A permanent-magnet rotor needs a place for balancing putty at each end. Design the piece that holds it; one is glued to either end face of the rotor's iron core, 12,000 a year.

All diameters are on the shaft's axis. The shaft is 19 mm. The iron core reaches 38 mm, and the magnets lie on it from 38 to 44 mm. They must not creep out endways. The stator's bore is 46 mm. On the outer side, a 26 mm shaft collar bears on the front piece, and the lugs of a retaining ring reach 26.2 mm at the rear one. Putty must be pressed in past both.

The putty weighs 2 g/cm³, and each end should correct up to 1.5 g mm. Speed reaches 5,000 rpm. The piece must not draw flux from the magnets' ends.

Lying against the magnets' ends, a ring of ordinary steel would short part of their flux. I use stainless 304, stamped from 2 mm strip and tumbled.

The outside is 42 mm. That covers 2 of the magnets' 3 mm, so they can't creep out, and leaves 2 mm to the stator's bore. The 19.2 mm bore slips over the shaft.

Twelve holes of 4.5 mm lie at a radius of 15.75 mm. Their inner edges, at 13.5 mm, clear the collar and the retaining ring's lugs, so all stay open to the putty. Their outer edges, at 18 mm, stay over the core, which closes each hole from behind.

A full hole holds 32 mm³, or 0.064 g, and corrects 1 g mm. Five neighbouring holes together give 3.7 g mm.

The rotor doesn't get all of that. The bore has 0.2 mm of play on the shaft, so the ring, which weighs 14.3 g, can be glued on 0.1 mm off the axis. That alone uses up 1.4 g mm, and leaves 2.3 for the rotor, which needs 1.5. Holes of 3.2 mm at a radius of 15.25 mm would be too small: five of them give 1.8 g mm, and the ring, then 15.8 g, can use up 1.6, which leaves about 0.2.

The part in CadQuery (millimetres):

```python
"""Balance ring."""

import cadquery as cq

BALANCE_D, BALANCE_T, BALANCE_HOLE, BALANCE_R, BALANCE_HOLES = 42, 2, 4.5, 15.75, 12
CORE_SEAT = 19

BALANCE_BORE = CORE_SEAT + 0.2

result = (
    cq.Workplane("XY")
    .circle(BALANCE_D / 2)
    .circle(BALANCE_BORE / 2)
    .extrude(BALANCE_T)
    .cut(
        cq.Workplane("XY")
        .polarArray(BALANCE_R, 0, 360, BALANCE_HOLES)
        .circle(BALANCE_HOLE / 2)
        .extrude(BALANCE_T)
    )
)
```
